Two arms of a quadcopter are pinched at their roots between the body's floor and this plate above them. The same plate, turned round, serves the other end. Datum: the body's centre, x across, y toward this end, in mm.

- Arms leave at 30° to x, 11.5 wide, with centrelines through (±30.9, 42.4). The floor plate grips them to 3.8 beyond that point.
- M3 screws at (±18.4, 26.2) and (±30.9, 42.4) come from below and must find their thread here. A spanner cannot reach the top.
- M3 screws at (±10, 35.5) pass through into standoffs above.
- A circuit board lies at the same height: its edge is at y = 21, with a tab 16 wide reaching y = 27.5.
- Load: 130 N at each outer screw in flight, 580 N in a hard landing.
- Light; 40,000 a year.

The load is local pressure round the screws, so a light sheet will do. I use phenolic laminate, 3.5 mm thick, routed to outline.

Laminate holds a cut thread poorly, so the four blind screws get knurled steel press nuts in 4.2 mm holes. Their 3 mm shanks stay inside the thickness. Their flanges lie on the top face, so tightening pulls them down onto the plate. At 580 N, a 5.6 mm flange presses on 10.8 mm², which is 54 MPa. The two standoff screws get 3.2 mm clearance holes.

The inner edge stands at y = 22.3, which leaves 1.3 mm to the board. A V-shaped notch in the middle clears the tab's rounded corners by about 1.2 mm. The outer ends follow the arms and stop in line with the floor plate, so both faces of an arm are gripped over the same length.

The part in FreeCAD (millimetres):

```python
"""Clamp plate."""

import math
import FreeCAD as App
import Part
from FreeCAD import Vector

MOTOR_X, MOTOR_Y, SWEEP = 116, 91.5, 30
CLAMP_T = 3.5
M3_HOLE = 3.2
ROOT_POST = (10, 35.5)
ROOT_BOLTS = [(18.4, 26.2), (30.9, 42.4)]


def along(u, v):
    """A point of the rear left arm in the frame: u outward from its motor, v across."""
    c, s = math.cos(math.radians(SWEEP)), math.sin(math.radians(SWEEP))
    return MOTOR_X + u * c - v * s, MOTOR_Y + u * s + v * c


ARM_HALF = 5.75
STUB_U = -94.4
FLARE_U = -109
CROTCH_U = -112.2
STUB = [(*along(FLARE_U, -ARM_HALF), 4), (*along(STUB_U, -ARM_HALF), 1.5), (*along(STUB_U, ARM_HALF), 1.5)]
ROOT_HEEL = [(13.5, 22.3, 2.5), (22, 22.3, 2.5)]
CLAMP_NOTCH = 35
NUT_HOLE = 4.2


def outline(corners):
    """A face inside corners (x, y) or (x, y, radius)."""
    points, runs = [Vector(c[0], c[1], 0) for c in corners], []
    for k, (corner, p) in enumerate(zip(corners, points)):
        a, b = (points[k - 1] - p).normalize(), (points[(k + 1) % len(points)] - p).normalize()
        half = math.acos(max(-1, min(1, a.dot(b)))) / 2
        r = corner[2] if len(corner) > 2 else 0
        if half > math.pi / 2 - 1e-6:
            continue
        reach = r / math.tan(half)
        runs.append((p + a * reach, p + (a + b).normalize() * (r / math.sin(half) - r), p + b * reach))
    edges = []
    for (start, middle, end), following in zip(runs, runs[1:] + runs[:1]):
        if (end - start).Length > 1e-6:
            edges.append(Part.Arc(start, middle, end).toShape())
        edges.append(Part.LineSegment(end, following[0]).toShape())
    return Part.Face(Part.Wire(edges))


def flipped(corners, sx=1, sy=1):
    """The corners mirrored, in an order that runs on round the outline."""
    return [(sx * c[0], sy * c[1], *c[2:]) for c in corners][:: sx * sy]


def both_sides(half):
    """The corners of an outline that is symmetric about the y axis."""
    return half + flipped([c for c in half if c[0]], sx=-1)


def pair(point):
    return [(side * point[0], point[1]) for side in (-1, 1)]


edge = [(0, CLAMP_NOTCH, 3), *ROOT_HEEL, *STUB, (*along(CROTCH_U, ARM_HALF), 3), (0, along(CROTCH_U, ARM_HALF)[1], 0)]
plate = outline(both_sides(edge)).extrude(Vector(0, 0, CLAMP_T))
holes = [Part.makeCylinder(M3_HOLE / 2, CLAMP_T, Vector(x, y, 0)) for x, y in pair(ROOT_POST)]
holes += [Part.makeCylinder(NUT_HOLE / 2, CLAMP_T, Vector(x, y, 0)) for bolt in ROOT_BOLTS for x, y in pair(bolt)]

result = plate.cut(holes)
Part.show(result)
```
